Turned by hand, this knob opens and shuts the air valve of a waterproof case, which may hold a 10 kPa vacuum. It drives a stainless M5 x 12 hexagon screw, 8 mm across flats with a 3.5 mm head, in a threaded insert. The insert sits in a flat boss 16 mm across, with air slots that span 9 mm round the screw. Shut, the knob must press a 10 x 2 mm silicone O-ring on the boss's face, outside the slots, and not stand more than 12 mm above it. Wet fingers must be able to turn it, from -40 to 80 °C. The yearly need is 20,000.

PP-GF30 is moulded directly round the screw's head. The hexagon takes the torque, and about 2 mm of plastic covers the head, so there is nothing to glue or work loose.

The knob is 22 mm across and 7.5 mm high, with nine flutes for wet fingers. A ring-shaped pocket from above cores the thick head and stops 2.25 mm short of the groove below.

That groove is 1.5 mm deep, so the 2 mm O-ring is squeezed by 25% when the knob's underside lands on the boss. The underside is the stop, and over-tightening can't crush the ring. The groove's inner diameter is 10.2 mm; the 10 mm ring is stretched onto it and lifts with the knob. It relaxes after 0.5 mm, which is under one turn at 0.8 mm pitch. The groove must be free of flash. Nothing keeps the knob from being unscrewed completely.

The part in CadQuery (millimetres):

```python
"""Valve knob. A fluted head round the screw, cored from above, with the O-ring's groove in its underside."""

import math

import cadquery as cq

THREAD_D = 5
SCREW_L = 12
SCREW_AF = 8
SCREW_HEAD = 3.5
SCREW_SUNK = 2
SEAT_D = (10.2, 15.4)
SEAT_H = 1.5
KNOB_D, KNOB_H, KNOB_CUP, FLUTES = 22, 7.5, (12.6, 16.6), 9


def make_valve_screw():
    across_corners = SCREW_AF / math.cos(math.pi / 6)
    head = cq.Workplane("XY").polygon(6, across_corners).extrude(SCREW_HEAD)
    thread = cq.Workplane("XY").circle(THREAD_D / 2).extrude(-SCREW_L)
    return head.union(thread)


outline = (
    cq.Sketch()
    .circle(KNOB_D / 2)
    .parray(KNOB_D / 2 + 1.3, 0, 360, FLUTES)
    .circle(2.3, mode="s")
)
knob = cq.Workplane("XY").placeSketch(outline).extrude(KNOB_H, taper=1)

# The cup's walls draw in by 1 degree towards its floor
inner, outer = KNOB_CUP
draft = KNOB_H / 2 * math.tan(math.radians(1))
cup = (
    cq.Workplane("XZ")
    .polyline([
        (inner / 2, KNOB_H),
        (outer / 2, KNOB_H),
        (outer / 2 - draft, KNOB_H / 2),
        (inner / 2 + draft, KNOB_H / 2),
    ])
    .close()
    .revolve(360, (0, 0), (0, 1))
)
seat = cq.Workplane("XY").circle(SEAT_D[1] / 2).circle(SEAT_D[0] / 2).extrude(SEAT_H)

result = knob.cut(cup).cut(seat).cut(make_valve_screw().translate((0, 0, SCREW_SUNK)))
```
